- Carries a 117 kg gearmotor outside the wall of a hoist tower.
- Datum: wall face x = 0 (outward positive), gearbox output axis y = 0.
- Supports, level on top: a back plate 12 mm thick against the wall, from y = -400 to 40, and two 12 mm gussets centred at y = -290 and -65, which reach out to x = 332.
- Gearbox feet: 280 x 300 mm and 25 mm thick, with four M16 bolts at x = 92.5 and 332.5, y = -122 and 122. One fitter drives them from above, with nothing held underneath.
- A chain at x = 47.5 pulls the gearbox upward with 6.4 kN in normal running and 11.5 kN at starting. Its wheel is centred on y = 0; the taut strand runs at y = 85 or -85, depending on which way the motor pulls.
- The wall panel must not be touched.
- 24 a year, indoors.

With the bolts driven from above alone, the plate itself must hold the threads. At 16 mm it gives M16 a thread one diameter long. It is cut by laser from S235, tapped in a jig, welded to its supports and painted.

The shelf is 345 x 600 mm. It starts 5 mm from the wall and runs from y = -420 to 180, over both gussets and past the outer bolts. Those in the outer row sit 17.5 mm from the edge.

The outer end has no gusset below. At starting, with the taut strand at y = 85, the bolts at y = 122 take 207/244 of the chain's pull, 9.76 kN, at 181 mm beyond the last gusset: 1.77 kN m. The section has 345 x 16² / 6 = 14,720 mm³, so the stress is 120 MPa, about half the yield strength of S235, even without help from the stiff gearcase.

The part in CadQuery (millimetres):

```python
"""Drive shelf. The origin is the middle of the plate, at x = 177.5, y = -120 from the brief's datum; z = 0 is at half its thickness."""

import cadquery as cq


def grid(xs, ys, *more):
    return [(x, y, *more) for x in xs for y in ys]


def both(size):
    return (-size, size)


HOIST_Y = 5450
WALL_X = 750  # outside of the tower's frame; the wall panel lies on it
HOIST_HEAD = 850  # from the hoist's middle
DRIVE_SHELF = (345, 600, 16)
DRIVE_SHELF_Y = HOIST_Y + 730
BEVEL_X = 965
BEVEL_FEET = grid(both(120), both(122))
PANEL_T = 2.5

middle = WALL_X + PANEL_T + DRIVE_SHELF[0] / 2 + 5

result = (
    cq.Workplane("XY")
    .box(*DRIVE_SHELF)
    .edges("|Z")
    .fillet(10)
    .faces(">Z")
    .workplane(origin=(BEVEL_X - middle, HOIST_Y + HOIST_HEAD - DRIVE_SHELF_Y, 0))
    .pushPoints(BEVEL_FEET)
    .hole(16)
)
```
